- Heart of a helicopter drone's gearbox. It holds the mast's middle bearing and encloses the fast gear pair in fluid grease.
- Datum: mast axis, and the lower face of the mast bearing as z = 0. The bearing is 12 x 24 x 6 and takes 324 N of upward lift.
- Layshaft at x = 56.25: bearing 10 x 22 x 6, top at z = -2. Gear 45 mm across, from z = -1 to 7.
- Motor shaft at x = 86.25: bearing 6 x 15 x 5, top at z = -2. Pinion 19 mm across. Tooth force up to 259 N.
- A 1.5 mm cover lies on z = 8, and the motor's seat on the cover. The seat needs two 3 mm dowels and three M3 screws, on a 16 mm radius round the motor.
- A mast tower stands on top: 19.97 mm pilot, four M3 on a 31 mm circle.
- Below, a gear of 45.75 mm radius round the mast has its top at z = -10. A lower bearing block hangs from two M3 screws at x = 77.5, y = ±15.5. The motor seat's two dowels run on down into it and line it up.
- Side plates 40 mm apart, with windows at the layshaft. 120 a year.

Three shafts must keep their distances under load, so one piece of 7075 holds all three bearings. It is milled from plate, which at 120 a year needs no casting pattern.

The front is a plate 8 mm thick and 40 mm wide, screwed between the side plates. At the rear it deepens to 17 mm and becomes the gear case. Its foot at z = -9 leaves 1 mm over the large gear. The pockets clear both gears by 1 mm all round. At the layshaft this needs a 25 mm outer radius, so the 1.5 mm wall bulges out through the plates' windows.

Both case bearings drop in from above onto shoulders. The mast bearing enters from below, so lift presses it against its shoulder. Seats are 0.03 mm over size for retaining compound.

The case's two seats and the dowel holes are cut in one set-up, which fixes the gear distance and the motor's place. The mast's seat and the tower's pilot share the other.

CAD program (CadQuery, mm):

```python
"""Gear deck. Its rear half is the case of the first gear stage, with both shafts in sealed bearings in its floor."""

import math
import cadquery as cq

FRAME_Y = 20
MOTOR_TEETH, LAY_TEETH, FIRST_MODULE = 17, 43, 1
PINION_TEETH, MAIN_TEETH, MAIN_MODULE = 16, 59, 1.5
LAY_X = MAIN_MODULE * (PINION_TEETH + MAIN_TEETH) / 2
MOTOR_X = LAY_X + FIRST_MODULE * (MOTOR_TEETH + LAY_TEETH) / 2
LAY_GEAR_Z = 272
DECK_Z, DECK_T, DECK_SCREWS = 274, 8, (-19, 25, 96, 105)
SUMP_Z = 265
SUMP_R = 25
SUMP_WALL = 1.5
TOWER_PCD = 31
BOND = 0.03  # play of a ring that is set in retaining compound
BEARINGS = {"6901": (12, 24, 6), "6900": (10, 22, 6), "696": (6, 15, 5)}
SIDES = (-1, 1)
THREAD_PITCH = {2: 0.4, 2.5: 0.45, 3: 0.5, 4: 0.7, 5: 0.8, 6: 1, 7: 0.75, 8: 0.75}


def polar(r, angle):
    return r * math.cos(math.radians(angle)), r * math.sin(math.radians(angle))


def tap(part, plane, points, d, depth):
    """Blind threaded holes with their pilot holes. A negative depth runs against the plane's normal."""
    pilot_depth = depth + math.copysign(3 * THREAD_PITCH[d], depth)
    part = part.copyWorkplane(plane).pushPoints(points).circle(d / 2).cutBlind(depth)
    return part.copyWorkplane(plane).pushPoints(points).circle((d - THREAD_PITCH[d]) / 2).cutBlind(pilot_depth)


def circle_of(pcd, count, start=45):
    return [polar(pcd / 2, start + k * 360 / count) for k in range(count)]


GUARD_SCREWS = (-6, 6)


def bearing_seat(x, z, way, name, play=BOND):
    """The space of a bearing and its lead-in, from z upwards (way 1) or downwards (way -1)."""
    _, d, width = BEARINGS[name]
    r = (d + play) / 2
    return (
        cq.Workplane("XZ", origin=(x, 0, z))
        .polyline([(0, 0), (r + 0.3, 0), (r, way * 0.3), (r, way * width), (0, way * width)])
        .close()
        .revolve(360, (0, 0, 0), (0, 1, 0))
    )


SEAT_R, SUMP_END, MOTOR_PILOT = 16, MOTOR_X + 12.5, 20


def round_motor(angles):
    return [(MOTOR_X + x, y) for x, y in (polar(SEAT_R, a) for a in angles)]


SEAT_ANGLES = (-76, 0, 76)
DOWEL_ANGLES = (-100, 100)
DOWEL_D = 3
POST_SCREWS, COVER_SCREWS = [(77.5, s * 15.5) for s in SIDES], [(31.5, s * 11) for s in SIDES]
SUMP_FOOT, SUMP_FLOOR = SUMP_Z - DECK_Z, LAY_GEAR_Z - DECK_Z


def sump_block(front, rear, z, height):
    """The deck's width from front to rear, with the bulge round the lay gear."""
    return (
        cq.Workplane("XY", origin=((front + rear) / 2, 0, z))
        .box(rear - front, 2 * FRAME_Y, height, centered=(True, True, False))
        .edges("|Z")
        .fillet(2)
        .union(cq.Workplane("XY", origin=(LAY_X, 0, z)).circle(SUMP_R).extrude(height))
        .edges("|Z")
        .filter(
            lambda e: abs(math.hypot(e.Center().x - LAY_X, e.Center().y) - SUMP_R) < 1e-4
            and abs(abs(e.Center().y) - FRAME_Y) < 1e-4
        )
        .fillet(3.2)
    )


top = cq.Workplane("XY", origin=(0, 0, DECK_T))
foot = cq.Workplane("XY", origin=(0, 0, SUMP_FOOT))

deck = sump_block(-23, 109, 0, DECK_T).union(sump_block(LAY_X, SUMP_END, SUMP_FOOT, -SUMP_FOOT))

# gear spaces
for x, r in ((LAY_X, SUMP_R - SUMP_WALL), (MOTOR_X, MOTOR_PILOT / 2 + 0.5)):
    deck = deck.copyWorkplane(top).pushPoints([(x, 0)]).hole(2 * r, DECK_T - SUMP_FLOOR)

# bearing seats and the shaft holes behind them
for x, z, way, name, d in (
    (0, 0, 1, "6901", 20),
    (LAY_X, SUMP_FLOOR, -1, "6900", 19),
    (MOTOR_X, SUMP_FLOOR, -1, "696", 12),
):
    deck = deck.cut(bearing_seat(x, z, way, name))
    deck = deck.copyWorkplane(top).pushPoints([(x, 0)]).hole(d)

# M3 holes for the side plates' screws
for s in SIDES:
    side = cq.Workplane("XZ", origin=(0, s * FRAME_Y, 0))
    deck = tap(deck, side, [(x, DECK_T / 2) for x in (*DECK_SCREWS, *GUARD_SCREWS)], 3, s * 5.5)

# tower, motor seat, dowels, posts and cover
deck = deck.copyWorkplane(top).pushPoints(circle_of(TOWER_PCD, 4) + round_motor(SEAT_ANGLES)).hole(3.2)
deck = deck.copyWorkplane(top).pushPoints(round_motor(DOWEL_ANGLES)).hole(DOWEL_D)
deck = deck.copyWorkplane(foot).pushPoints(round_motor(SEAT_ANGLES[::2])).circle(6 / 2).cutBlind(-SUMP_FOOT)
deck = tap(deck, foot, POST_SCREWS, 3, 9)
deck = deck.copyWorkplane(top).pushPoints(COVER_SCREWS).hole(3)

result = deck
```
